A chocolate pot's lid turns on this pin.

1. Five knuckles in a row, 25 mm over their outer faces, are bored 2.7 mm. The outer two and the middle one are fixed to the pot; the lid has the other two. There is 0.3 mm between neighbours.
2. When the open lid is pushed against its stop, the pin carries about 440 N across four planes between the knuckles.
3. It must go in from the side once the lid is on the pot, and never work out.
4. The lid must still turn freely.
5. Steam and washing-up water reach it. The ends are visible and should suit a Victorian pattern.

The shop fits 1,000 a year by hand.

A plain length of 2.5 mm half-hard brass wire goes through the 2.7 mm bores with 0.2 mm of play. In shear it sees 440 / (4 × 4.9) = 22 MPa, which is little for this brass.

Both ends are peened after fitting into domes 4 mm across and 1 mm high, wider than the bore, so the pin cannot leave either way. The domes bear on the outer knuckles. Those are fixed to the pot, so tight peening does not pinch the lid's knuckles, which keep their side play. Brass resists the wet, spreads under a hammer without heat, and leaves a neat round end. The only preparation is sawing and tumbling.

The model, in CadQuery:

```python
"""Hinge pin."""

import cadquery as cq

HINGE_W = 25
PIN_D = 2.5
PIN_HEAD_D, PIN_HEAD_H = 4, 1


def dome(diameter, height):
    """A round head on z = 0."""
    radius = (diameter**2 / 4 + height**2) / (2 * height)
    upper = cq.Workplane("XY").box(
        3 * radius, 3 * radius, 2 * radius, centered=(True, True, False)
    )
    return (
        cq.Workplane("XY")
        .sphere(radius)
        .translate((0, 0, height - radius))
        .intersect(upper)
    )


head = dome(PIN_HEAD_D, PIN_HEAD_H).translate((0, 0, HINGE_W / 2))

pin = (
    cq.Workplane("XY")
    .circle(PIN_D / 2)
    .extrude(HINGE_W / 2, both=True)
    .union(head)
    .union(head.mirror("XY"))
)

result = pin
```
